- Job: one of two identical plates that clamp the four 4 mm thick arms of a small racing quadcopter between them.
- Datum: the craft's centre, y fore and aft.
- M3 screws pass through at (±15.25, ±15.25), (±25.5, ±20) and (±16.5, ±30) mm. Three of them hold each arm.
- A camera bracket bolts to one plate with two M3 screws at x = ±8, y = -23.6. Some fore-and-aft adjustment is wanted. The bracket is 29 mm wide and 8.5 mm deep, centred on its screws, and 5 mm standoffs rise from the same plate at (±16.5, ±30).
- A battery strap, 16 mm wide and 1 mm thick, passes through the other plate at x = ±18, centred on y = 0.
- Load: each arm brings 5.4 N of lift, 105 mm from the centre along a diagonal, and far more in a crash.
- Mass matters. Use is outdoors and dry.
- 4,000 a year.

Both plates should be one part, so the outline and holes are symmetrical about both axes, and either plate fits either way up. Each then carries slots that only the other uses, which costs a little routing time.

I choose 2 mm carbon-epoxy for stiffness at low mass. The arms pull along the diagonals, so the lay-up must be quasi-isotropic: plies at 0 and 90° alone would be soft in just that direction.

The plate is 78.5 x 64 mm, drawn in to 55 at the waist. About 4 mm of sheet or more stays outside every screw hole.

The bracket screws sit in slots 7.2 long and 3.2 wide, which allow 4 mm of travel. The bracket can use only about 1 mm of it, from y = -23.2 to -24.2, because its sides then meet the front standoffs. The strap slots are 19 x 2.4 mm, loose enough to thread by hand and wide enough for a 2 mm cutter. There is also a 16 mm window in the middle and a longer slot on the centre line at each end.

The model, in build123d:

```python
"""Centre plate."""

import math
from build123d import *

ARM_ANGLES = (135, 225, 45, 315)  # rear right, front right, rear left, front left
PLATE_T = 2
M3_CLEAR = 3.2
STANDOFF_AT = (16.5, 30)
BOLT_AT = (25.5, 20)
STACK_PITCH = 30.5
STACK_AT = (STACK_PITCH / 2, STACK_PITCH / 2)
WAIST, SHOULDER, HAUNCH = (24, 0, 46), (32.2, 20.5, 2.5), (19.7, 36.4, 1)
CENTRE_NOSE = [(5, 39.3, 0.5), (0, 32.8, 5)]
STRAP_SLOT_X, STRAP_SLOT_L, STRAP_SLOT_W = 18.2, 19, 2.4
NOSE_SLOTS = [(-8, 25.2, 7.2), (0, 26.5, 11), (8, 25.2, 7.2)]  # x, y, length
CENTRE_WINDOW = 16


def polar(radius, angle):
    return radius * math.cos(math.radians(angle)), radius * math.sin(math.radians(angle))


def corners_of(at):
    """The four places (+-x, +-y), in the order of ARM_ANGLES."""
    return [(math.copysign(at[0], polar(1, a)[0]), math.copysign(at[1], polar(1, a)[1])) for a in ARM_ANGLES]


def both_sides(half):
    """Corners from the centre line round to the centre line, and their mirror images."""
    return half + [(-x, y, r) for x, y, r in reversed(half) if x]


def rounded(corners):
    """The face inside corners (x, y, radius)."""
    points, ends, edges = [Vector(x, y) for x, y, _ in corners], [], []
    for k, (_, _, radius) in enumerate(corners):
        at = points[k]
        back, on = (points[k - 1] - at).normalized(), (points[(k + 1) % len(points)] - at).normalized()
        half = math.acos(back.dot(on)) / 2
        ends.append((at + back * radius / math.tan(half), at + on * radius / math.tan(half)))
        if radius:
            crown = at + (back + on).normalized() * radius * (1 / math.sin(half) - 1)
            edges.append(Edge.make_three_point_arc(ends[k][0], crown, ends[k][1]))
    edges += [Edge.make_line(ends[k - 1][1], ends[k][0]) for k in range(len(ends))]
    face = Face(Wire(edges))
    return face if face.normal_at().Z > 0 else -face


quarter = [SHOULDER, HAUNCH, *CENTRE_NOSE]
with BuildPart() as plate:
    with BuildSketch():
        add(rounded(both_sides([(x, -y, r) for x, y, r in reversed(quarter)] + [WAIST] + quarter)))
        with Locations(*corners_of(STACK_AT), *corners_of(BOLT_AT), *corners_of(STANDOFF_AT)):
            Circle(M3_CLEAR / 2, mode=Mode.SUBTRACT)
        with GridLocations(2 * STRAP_SLOT_X, 0, 2, 1):
            SlotOverall(STRAP_SLOT_L, STRAP_SLOT_W, rotation=90, mode=Mode.SUBTRACT)
        for x, y, length in NOSE_SLOTS:
            with Locations((x, y), (x, -y)):
                SlotOverall(length, M3_CLEAR, rotation=90, mode=Mode.SUBTRACT)
        Circle(CENTRE_WINDOW / 2, mode=Mode.SUBTRACT)
    extrude(amount=PLATE_T)

result = plate.part
```
